- Foot and bumper at the tip of each arm of a 1.75 kg quadcopter; 6,000 a year.
- Datum: the motor's axis, x outward along the arm. The arm's underside must stand 10.5 mm above the ground.
- The arm's tip is 7.5 mm thick, 20.6 mm wide, and ends at x 20.5. Its edge has rounded corners at (-5, ±10.3), (0, ±7.5), (5, ±10.3), (11.5, ±10.3) and (20.5, ±3), which give it a waist at the motor's axis. It has a kite-shaped opening with corners at (10.8, 0), (16, ±3) and (19, 0), and a 7 mm hole on the motor's axis.
- Motor screws come up at (±6.7, ±6.7). The outer two pass through metal sleeves 4.8 mm across and 4 mm long, which stand on the arm's underside and end in a flange 7 mm across and 0.5 thick.
- The inner two have heads 5.7 mm across, directly under the arm.
- It must stay on by itself before the motor is fitted, and go on by hand.
- Hard landings on one foot; scraping over stone and grass.

A foot that lands on stone should give and spring back, so I mould it in TPU. The sole is 10.5 mm deep, with slopes under the tip and both sides so that it slides rather than catches. A wall 1.7 mm thick at its foot rises the full 7.5 mm round the arm's tip and takes the side knocks.

The sleeves set the fixing. The TPU under each flange is 3.6 mm thick in 3.5 mm of room, so it is nipped by 0.1 while the screw clamps on metal. The holes are 4.6, to grip the 4.8 sleeves. Recesses of 7.2 mm keep the screw heads almost 5 mm off the ground.

Until the motor is on, a hollow peg 3.5 mm tall, 0.1 oversize all round, holds in the kite-shaped opening. The heel is cut on a slant to miss the inner screw heads by 0.5 mm. A pocket from below leaves a 2.5 mm floor and avoids a thick lump that would sink in the mould.

The part in build123d (millimetres):

```python
"""Guard. On the motor's axis, with its sole on z = 0."""

import math
from build123d import *

FOOT_H = 10.5
ARM_T = 7.5
MIDDLE_Z = FOOT_H + ARM_T
DRAFT = 1
SLIP = 0.1
LEAD_IN = 0.3
STANDING = (Align.CENTER, Align.CENTER, Align.MIN)
MOTOR_CIRCLE = 19
PAD_TIP = [(0, 7.5, 3), (5, 10.3, 5), (11.5, 10.3, 4), (20.5, 3, 2)]
PAD_NECK = [(-25, 5.7, 50), (-10, 10.3, 10), (-5, 10.3, 5)]
KITE = [(10.8, 0, 1.3), (16, -3, 1.6), (19, 0, 1.6), (16, 3, 1.6)]
LIMITER_D, LIMITER_L, FLANGE_D, FLANGE_T, LIMITER_GRIP = 4.8, 4, 7, 0.5, 0.2
SOFT_T = LIMITER_L - FLANGE_T + SLIP  # the soft piece is a little thicker than the room under the flange
GUARD_WALL, GUARD_TAPER, GUARD_START, GUARD_EDGE = 1.7, 3, 1, 0.5
GUARD_PEG, PEG_GRIP, PEG_BORE, PEG_X = 3.5, 0.1, 2.4, 15.4  # the hollow peg holds until the motor's screws do
GUARD_HEEL = [(-6, 2.5, 3), (0.5, 9.8, 2)]
GUARD_RAMP = [(7, 0), (23, 9.8)]  # (x, z) of the slope under the tip
GUARD_BILGE = [(5.5, 0), (12.5, 8.6)]  # (y, z) of the slope under each side
GUARD_SEAT_D = FLANGE_D + 0.2  # the motor takes M3 x 14 through the limiters and M3 x 10 inboard; longer screws cut its windings
GUARD_RELIEF, GUARD_FLOOR = 5.5, 2.5
GUARD_POCKET = [(4.6, 1.4, 1), (11, 1.4, 1), (13.2, 5.6, 1), (18.5, 2, 1)]
RECESS_W, RECESS_DEPTH, RECESS_Z = 11, 0.5, 13
TIP_GROOVE, TIP_GROOVE_Z = 2, 11


def polar(r, angle):
    return r * math.cos(math.radians(angle)), r * math.sin(math.radians(angle))


def outline(corners, plane=Plane.XY):
    """A face through corners (u, v) or (u, v, radius)."""
    points = [c[:2] for c in corners]
    if sum(a[0] * b[1] - a[1] * b[0] for a, b in zip(points, points[1:] + points[:1])) < 0:
        points.reverse()
    with BuildSketch(plane) as sketch:
        Polygon(*points, align=None)
        for u, v, radius in (c for c in corners if c[2:] and c[2]):
            fillet(sketch.vertices().sort_by_distance((u, v, 0))[0], radius)
    return sketch.sketch


def both_edges(edge):
    """The right edge of an arm outward, then its left edge back."""
    return [(x, -y, r) for x, y, r in edge] + edge[::-1]


MOTOR_HOLES = [polar(MOTOR_CIRCLE / 2, 45 + 90 * k) for k in range(4)]
GUARD_HOLES = [(x, y) for x, y in MOTOR_HOLES if x > 0]


def grown(corners, by):
    """The corners of an anticlockwise outline, moved out by that much."""
    moved = []
    for before, (x, y, r), after in zip(corners[-1:] + corners[:-1], corners, corners[1:] + corners[:1]):
        a, b = Vector(y - before[1], before[0] - x).normalized(), Vector(after[1] - y, x - after[0]).normalized()
        way = (a + b) / (1 + a.dot(b))
        moved.append((x + way.X * by, y + way.Y * by, r and max(r + math.copysign(1, a.cross(b).Z) * by, 0)))
    return moved


def drafted(corners, z0, z1, angle):
    """A prism on an anticlockwise outline at z0 that narrows toward z1."""
    narrow = grown(corners, -abs(z1 - z0) * math.tan(math.radians(angle)))
    with BuildPart() as part:
        loft([outline(corners, Plane.XY.offset(z0)), outline(narrow, Plane.XY.offset(z1))], ruled=True)
    return part.part


def limiter_hole():
    """From the face that the limiter stands on, z = 0, up to its flange, with a lead-in."""
    r = (LIMITER_D - LIMITER_GRIP) / 2
    with BuildPart() as hole:
        with BuildSketch(Plane.XZ):
            Polygon((0, 0), (r, 0), (r, SOFT_T - LEAD_IN), (r + LEAD_IN, SOFT_T), (0, SOFT_T), align=None)
        revolve(axis=Axis.Z)
    return hole.part


def upward(places, z):
    return [Location((x, y, z), (180, 0, 0)) for x, y in places]


pad = both_edges([(*PAD_NECK[-1][:2], 0)] + PAD_TIP)
rim = [(x, y, r) for x, y, r in grown(pad, GUARD_WALL) if x > GUARD_START and y > 0][::-1]
sole = both_edges(GUARD_HEEL + rim)
with BuildPart() as wall:
    add(drafted(sole, FOOT_H, MIDDLE_Z, DRAFT))
    chamfer(wall.faces().sort_by(Axis.Z)[-1].edges(), GUARD_EDGE)
    add(drafted(grown(pad, ARM_T * math.tan(math.radians(DRAFT / 2))), MIDDLE_Z, FOOT_H, DRAFT / 2), mode=Mode.SUBTRACT)
    split(bisect_by=Plane(origin=(GUARD_START, 0, FOOT_H), z_dir=(1, 0, -math.tan(math.radians(DRAFT)))))
    tip, shoulder = rim[-1][:2], rim[-2][:2]
    recesses = [(*((x, side * y) for x, y in (shoulder, tip)), RECESS_W, RECESS_Z) for side in (1, -1)] + [(*both_edges([rim[-1]]), TIP_GROOVE, TIP_GROOVE_Z)]
    for a, b, width, floor in recesses:
        a, b = (Vector(*p[:2], MIDDLE_Z) for p in (a, b))
        with BuildSketch(Plane((a + b) / 2, x_dir=b - a, z_dir=(0, 0, -1))):
            Rectangle(width, 2 * (RECESS_DEPTH + GUARD_EDGE / 2))
        extrude(amount=MIDDLE_Z - floor, taper=DRAFT, mode=Mode.SUBTRACT)
with BuildPart() as peg:
    extrude(outline(grown(KITE, PEG_GRIP), Plane.XY.offset(FOOT_H)), GUARD_PEG)
    chamfer(peg.faces().sort_by(Axis.Z)[-1].edges(), LEAD_IN)
    with Locations((PEG_X, 0, FOOT_H)):
        Cylinder(PEG_BORE / 2, GUARD_PEG, align=STANDING, mode=Mode.SUBTRACT)
with BuildPart() as part:
    add(drafted(sole, FOOT_H, 0, GUARD_TAPER))
    extrude(outline([*GUARD_RAMP, (GUARD_RAMP[1][0], 0)], Plane.XZ), MOTOR_CIRCLE, both=True, mode=Mode.SUBTRACT)
    for side in (1, -1):
        extrude(outline([(side * y, z) for y, z in GUARD_BILGE + [(GUARD_BILGE[1][0], 0)]], Plane.YZ), 2 * MOTOR_CIRCLE, both=True, mode=Mode.SUBTRACT)
    add([wall.part, peg.part])
    Cone(GUARD_RELIEF / 2 + 0.15, GUARD_RELIEF / 2, FOOT_H, align=STANDING, mode=Mode.SUBTRACT)
    add(drafted(both_edges(GUARD_POCKET), 0, FOOT_H - GUARD_FLOOR, 2 * DRAFT), mode=Mode.SUBTRACT)
    with Locations(*GUARD_HOLES):
        Cone(GUARD_SEAT_D / 2 + 0.15, GUARD_SEAT_D / 2, FOOT_H - SOFT_T, align=STANDING, mode=Mode.SUBTRACT)
    with Locations(*upward(GUARD_HOLES, FOOT_H)):
        add(limiter_hole(), mode=Mode.SUBTRACT)

result = part.part
```
